- Closes one end of a spraying drone's frame between two plates, takes one screw of each landing leg, and lets leads through to a dry electronics bay.
- Datum: the middle of its face toward the frame's centre. "Out" is away from that centre.
- Plates: inner faces 30 mm above and below, with holes 18 mm out. M4 at 36 mm to either side; M5 at 133.5 mm, where the legs' screws come in.
- Leads: four split rubber grommets, each for a 32 mm hole in 2 mm sheet, at mid height, 34 and 88 mm to either side.
- Room: 25 mm out. Foam seals for the dry bay stand 144 mm to either side, and its ends must press into them.
- Load: up to 2 kN of pull on a leg's M5 screw in a hard landing.
- Spray on one side. 1,200 a year.

The landing screws decide the section. In a 2 mm flange an M5 thread shears over about π x 5 x 2 / 2 = 16 mm², or 127 MPa at 2 kN. A thickness of 6.5 mm brings that down to 39 MPa.

A land of that thickness along each flange's edge would save the thread, but not the 2 mm between land and web. The pull would act 16 mm out from a 2 mm web, which makes 32 N m. Even if 100 mm of flange shared that, it would see 32,000 x 6 / (100 x 2²) = 480 MPa, and 6061-T6 yields at about 275; the web's edge takes the same moment. So flanges and web are both 6.5 mm thick.

The web then has the most to bear. The pull acts 14.75 mm out from its middle, which makes 29.5 N m. Spread at 45 degrees, it has 11.5 + 14.75 = 26.25 mm of length to carry it, at 29,500 x 6 / (26.25 x 6.5²) = 160 MPa; the straight pull adds 12, which makes about 170 MPa in all. The milling for the outer grommets starts 37 mm from each end, clear of that length.

Flanges and web run the full length, so the piece is a 6061-T6 extrusion, 60 mm high and 23 deep, sawn to 290 mm. It weighs 0.39 kg, 0.18 more than with lands on 2 mm walls. Its length carries it 11.5 mm past the outer screws, and 1 mm into the foam seal at each end.

The web lies on the datum face. Round each way it is milled back from outside to the 2 mm that the grommets need, 40 mm across, which clears their 38 mm rims. Each 32 mm way leaves 14 mm of height above and below it, and 22 mm to the next way of its pair. The channel opens outward, which puts the flanges where the plates' screws are, 18 mm out.

The part in build123d (millimetres):

```python
"""Bulkhead. The origin is the datum; X points out, Y up and Z along the piece."""

import math
from collections import namedtuple
from build123d import *

ARM_Z = 474                      # height of the arms' axes
ARM_SHIFT = 10                   # the arms' axes, at 45 degrees, cross the middle line this far to their side
FRAME_H, PLATE_T = 60, 1.5
KEEL = ARM_Z - FRAME_H / 2
BELLY = KEEL - PLATE_T
BLOCK_SCREWS = [(s, side) for s in (232, 257) for side in (-27, 27)]
CHANNEL_W, CHANNEL_WALL, SCREWS_AT = 23, 6.5, 18      # a leg's pull bends flange and web alike
BULKHEAD_L, BULKHEAD_SCREW, BULKHEAD_WAYS, WAY_D = 290, 36, (-88, -34, 34, 88), 32
SEAT_D, SEAT_T = 40, 2           # round each way the web is milled back to this thickness for its grommet
LEG_SPLAY, LEG_RAKE = 13, 18     # outward; forward and back
SOCKET_SCREW = 24
PITCH = {2.5: 0.45, 3: 0.5, 4: 0.7, 5: 0.8, 6: 1, 8: 1.25, 10: 1, 12: 1}      # M10 and M12 are fine threads
Y = Vector(0, 1, 0)
Z = Vector(0, 0, 1)
CUT = Mode.SUBTRACT


def sin(a):
    return math.sin(math.radians(a))


def cos(a):
    return math.cos(math.radians(a))


def tan(a):
    return math.tan(math.radians(a))


def corner(s, side=0, sx=1, sy=-1):
    """The point s along an arm and so far to its side, in plan."""
    return sx * (ARM_SHIFT + (s + side) * cos(45)), sy * (s - side) * cos(45)


def rounded_path(points, closed=True):
    """Lines and arcs through (place, corner radius) pairs."""
    spots = []
    for k, (p, r) in enumerate(points):
        if r and (closed or 0 < k < len(points) - 1):
            a, b = (points[k - 1][0] - p).normalized(), (points[(k + 1) % len(points)][0] - p).normalized()
            half = a.get_angle(b) / 2
            spots.append((p + a * (r / tan(half)), p + (a + b).normalized() * (r / sin(half) - r), p + b * (r / tan(half))))
        else:
            spots.append((p,))
    edges = []
    for k, spot in enumerate(spots):
        if len(spot) == 3:
            edges.append(Edge.make_three_point_arc(*spot))
        if (closed or k < len(spots) - 1) and (spot[-1] - spots[(k + 1) % len(spots)][0]).length > 1e-6:
            edges.append(Edge.make_line(spot[-1], spots[(k + 1) % len(spots)][0]))
    return Wire(edges)


def outline(points, plane=Plane.XY, inset=0):
    """A face from corners (x, y) or (x, y, radius), facing the way of its plane; inset moves all its sides in."""
    if sum(p[0] * q[1] - q[0] * p[1] for p, q in zip(points, [*points[1:], points[0]])) < 0:
        points = points[::-1]
    spots, corners = [Vector(p[0], p[1]) for p in points], []
    for k, p in enumerate(points):
        a, b = Z.cross(spots[k] - spots[k - 1]).normalized(), Z.cross(spots[(k + 1) % len(spots)] - spots[k]).normalized()
        r = max(p[2] - inset * math.copysign(1, a.cross(b).Z), 0.5) if len(p) > 2 and p[2] else 0
        corners.append((spots[k] + (a + b) * (inset / (1 + a.dot(b))), r))
    face = Face(rounded_path(corners))
    return plane.location * (face if face.normal_at().Z > 0 else -face)


def rod(a, b, d, d_end=None):
    a, b = Vector(a), Vector(b)
    plane = Plane(a, z_dir=b - a)
    return Solid.make_cylinder(d / 2, (b - a).length, plane) if d_end in (None, d) else Solid.make_cone(d / 2, d_end / 2, (b - a).length, plane)


Drilled = namedtuple("Drilled", "at along d depth tap sink", defaults=(0, 0))      # tap: length of thread; sink: diameter of the countersink


def drill(holes, points=True):
    """Drills, taps and countersinks the piece that is being built."""
    tools = []
    for h in holes:
        at, along = Vector(h.at), Vector(h.along).normalized()
        core = h.d - PITCH[h.d] if h.tap else h.d
        tools.append(rod(at, at + along * h.depth, core))
        if points:
            tools.append(rod(at + along * h.depth, at + along * (h.depth + core / 2 / tan(59)), core, 0))
        if h.tap:
            tools.append(rod(at, at + along * h.tap, h.d))
        if h.sink:
            tools.append(rod(at, at + along * (h.sink - 1) / 2, h.sink, 1))
    add(tools, mode=CUT)


LEG_OUT = Vector(tan(LEG_SPLAY), -tan(LEG_RAKE)).normalized()            # the front right leg, in plan
LEG_TOP = Vector(*corner(*BLOCK_SCREWS[2]), BELLY) - Z.cross(LEG_OUT) * SOCKET_SCREW
LEG_SCREW = LEG_TOP - Z.cross(LEG_OUT) * SOCKET_SCREW                    # the socket's second screw goes into the bulkhead


def channel_section():
    """Web on x = 0; the flanges take the plates' screws."""
    h = FRAME_H / 2
    half = [(0, h, 1), (CHANNEL_W, h, 0.5), (CHANNEL_W, h - CHANNEL_WALL, 1), (CHANNEL_WALL, h - CHANNEL_WALL, 2)]
    return outline([*half, *((x, -y, r) for x, y, r in reversed(half))])


def flange_holes(stations, d):
    return [Drilled((SCREWS_AT, end * FRAME_H / 2, z), -Y * end, d, CHANNEL_WALL + 4, CHANNEL_WALL + 2) for z in stations for end in (-1, 1)]


BULKHEAD_HOLES = [*flange_holes((-BULKHEAD_SCREW, BULKHEAD_SCREW), 4), *flange_holes((-LEG_SCREW.X, LEG_SCREW.X), 5)]

with BuildPart() as bulkhead:
    extrude(channel_section(), BULKHEAD_L / 2, both=True)
    add([rod((x, 0, z), (CHANNEL_WALL, 0, z), d) for z in BULKHEAD_WAYS for x, d in ((0, WAY_D), (SEAT_T, SEAT_D))], mode=CUT)
    drill(BULKHEAD_HOLES)

result = bulkhead.part
```
